- Closes the side of a small greased gearbox and backs the bevel wheel behind it.
- Datum: the gearbox's outer face.
- Opening: 23 mm bore, 4 mm deep, ending on a shoulder round a 22 mm room.
- Bevel wheel: hardened, with a ground back face from 6 to 13 mm diameter, level with the shoulder. It turns at 40 rpm and pushes outward with up to 82 N.
- Outside, a flat plate lies against the gearbox face, so nothing may stand proud. The plate comes off for service.
- Silty water must stay out and grease in.
- Sixty needed each year.

The plug is both lid and thrust bearing, which decides the material. Phosphor bronze runs well against a hardened, greased face, so no separate washer is needed. The pressure is 82 / (π / 4 × (13² − 6²)) = 0.8 MPa, which is light at 40 rpm.

It is a disc, turned from bar and parted off, then drilled and tapped in its outer face. At 4 mm thick it sits on the shoulder and ends flush, so the neighbouring plate holds it in without thread or screws.

Its diameter is 22.94 mm, an easy fit in the 23 mm bore. A groove at mid-thickness takes a 1.5 mm O-ring. The ring has 1.23 mm of room, a squeeze of 18%. A 0.3 mm chamfer on the inner edge helps the plug into the bore.

A plug with a plain outer face couldn't be pulled out for service: it ends flush, and its O-ring grips the bore. So that face has a blind M3 thread in the middle, 2 mm deep in a flat-bottomed hole of 3 mm, and a screw draws the plug. The thread needs a bottoming tap. The 1 mm left under the hole keeps the plug tight, and the wheel doesn't bear there.

CAD program (FreeCAD, mm):

```python
"""Bevel plug."""

import math
import FreeCAD as App
import Part
from FreeCAD import Vector

CASE_W = 32
MITRE_BACK = 12
BEVEL_PLUG_D = 23


def chamfered(points):
    """An outline in which a third number breaks that corner."""
    corners = []
    for before, point, after in zip(points[-1:] + points[:-1], points, points[1:] + points[:1]):
        if len(point) == 2:
            corners.append(point)
            continue
        for other in (before, after):
            share = point[2] / math.dist(point[:2], other[:2])
            corners.append(tuple(p + (o - p) * share for p, o in zip(point[:2], other[:2])))
    return corners


def section(points):
    """The half section (radius, z) of a round piece."""
    corners = [Vector(r, 0, z) for r, z in chamfered(points)]
    return Part.Face(Part.makePolygon(corners + corners[:1]))


def groove(radius, low, high, depth):
    """Part of a section: a groove met on the way up the outside."""
    return [(radius, low), (radius - depth, low), (radius - depth, high), (radius, high)]


def seal_groove(radius, middle, cord=1.5):
    return groove(radius, middle - cord * 0.65, middle + cord * 0.65, cord * 0.8)


BEVEL_PLUG_R, BEVEL_PLUG_T = BEVEL_PLUG_D / 2 - 0.03, CASE_W / 2 - MITRE_BACK
DRAW_THREAD = [(1.5, 0), (1.5, -2), (1.25, -2), (1.25, -3), (0, -3)]  # blind M3 to pull the plug by; its flat floor leaves 1 mm
BEVEL_PLUG = [(0, -BEVEL_PLUG_T), (BEVEL_PLUG_R, -BEVEL_PLUG_T, 0.3), *seal_groove(BEVEL_PLUG_R, -BEVEL_PLUG_T / 2), (BEVEL_PLUG_R, 0), *DRAW_THREAD]

result = section(BEVEL_PLUG).revolve(Vector(0, 0, 0), Vector(0, 0, 1), 360)
Part.show(result)
```
